Solvent drums, 585 mm in diameter, roll into a cabinet on beds of eight rollers. This rail carries the rollers' right ends and guides the drum.

- Datum: the front roller's axis; distances run rearward, in mm.
- Rollers are 50 in diameter, 110 apart, each 1.5 lower than the last. Axle ends are 14 in diameter with upright flats 10 apart, and must lift out for cleaning.
- The rail's inner face is 300 from the bed's centre.
- It stands on pads 133 below the datum, tapped M6 at 65 and 830, 25 outside the inner face.
- Square ties of 40 join both rails at 160 and 660, centred 63 below the datum.
- Forward of 56, a separate splayed plate guides the drum; the rail must stay below the rollers' tops there.
- Load: 300 kg per bed.
- Room: 46 ahead, 915 behind, 60 outward.
- NMP spills.
- 80 a year.

One folded angle can be bearing, guide and foot together. I cut it from 3 mm 304 sheet, which bears NMP, and fold a 40 mm foot outward, so that the bolts lie clear of the rollers.

It is 900 mm long and 178 high. That puts its top 20 mm above the first roller, enough to guide the drum's foot. Over the front 96 mm it drops to 8 mm below the roller's top, so a drum arriving off centre passes over it to the splayed plate.

The axle slots are 10.4 mm wide for flats of 10, which keeps the axles from turning. They are open at the top, so the rollers lift out. Their floors step down 1.5 mm each and so set the bed's fall.

Half the load, 150 kg, midway between bolts 765 mm apart gives 1,470 N x 765 / 4 = 281 N·m. On the 3 x 120 mm of web left below a slot that is about 39 MPa, far below yield.

The model, in CadQuery:

```python
"""Right roller rail.

The origin is at mid-length, on the inner face, level with the foot's underside.
x runs forward, y up and z toward the rollers; the front roller's axis is at x = 410, y = 133.
"""

import cadquery as cq

BASE = 100
TUBE = 40
SHEET = 2
PLATE = 3
FLOOR = BASE + TUBE
ROLLER_Z = 295
BED_L = 900
AXLE_D = 14
AXLE_FLATS = 10
ROLLERS = [(110 * i - 410, ROLLER_Z - 1.5 * i) for i in range(8)]  # rearward from the bed's middle, and height above the ground: the bed falls toward the rear
BED_BOLTS = (-345, 420)
BED_FOOT = 25
BED_PAD_T = (10, 20)
BED_Z = FLOOR + SHEET + BED_PAD_T[1]
GUIDE_TOP = ROLLER_Z + 45 - BED_Z
GUIDE_NOTCH = ROLLER_Z + 17 - BED_Z
LEAD_IN = 96


def make_left_roller_rail():
    rail = (
        cq.Workplane("YZ")
        .moveTo(GUIDE_TOP, 0)  # stands above the rollers to guide the drum
        .lineTo(2 * PLATE, 0)
        .tangentArcPoint((0, -2 * PLATE), relative=False)
        .lineTo(0, -40)
        .lineTo(PLATE, -40)
        .lineTo(PLATE, -2 * PLATE)
        .tangentArcPoint((2 * PLATE, -PLATE), relative=False)
        .lineTo(GUIDE_TOP, -PLATE)
        .close()
        .extrude(BED_L / 2, both=True)
    )
    notch = (
        cq.Workplane("XY")
        .box(LEAD_IN, GUIDE_TOP - GUIDE_NOTCH, PLATE, centered=False)
        .translate((-BED_L / 2, GUIDE_NOTCH, -PLATE))
    )
    rail = rail.cut(notch)
    for y, z in ROLLERS:
        bottom = z - BED_Z - AXLE_D / 2
        slot = (
            cq.Workplane("XY")
            .box(AXLE_FLATS + 0.4, GUIDE_TOP - bottom, PLATE, centered=(True, False, False))
            .translate((y, bottom, -PLATE))
        )
        rail = rail.cut(slot)
    bolts = (
        cq.Workplane("XZ")
        .pushPoints([(y, -BED_FOOT) for y in BED_BOLTS])
        .circle(7 / 2)
        .extrude(-PLATE)
    )
    return rail.cut(bolts)


def make_right_roller_rail():
    return make_left_roller_rail().mirror("YZ")


result = make_right_roller_rail()
```
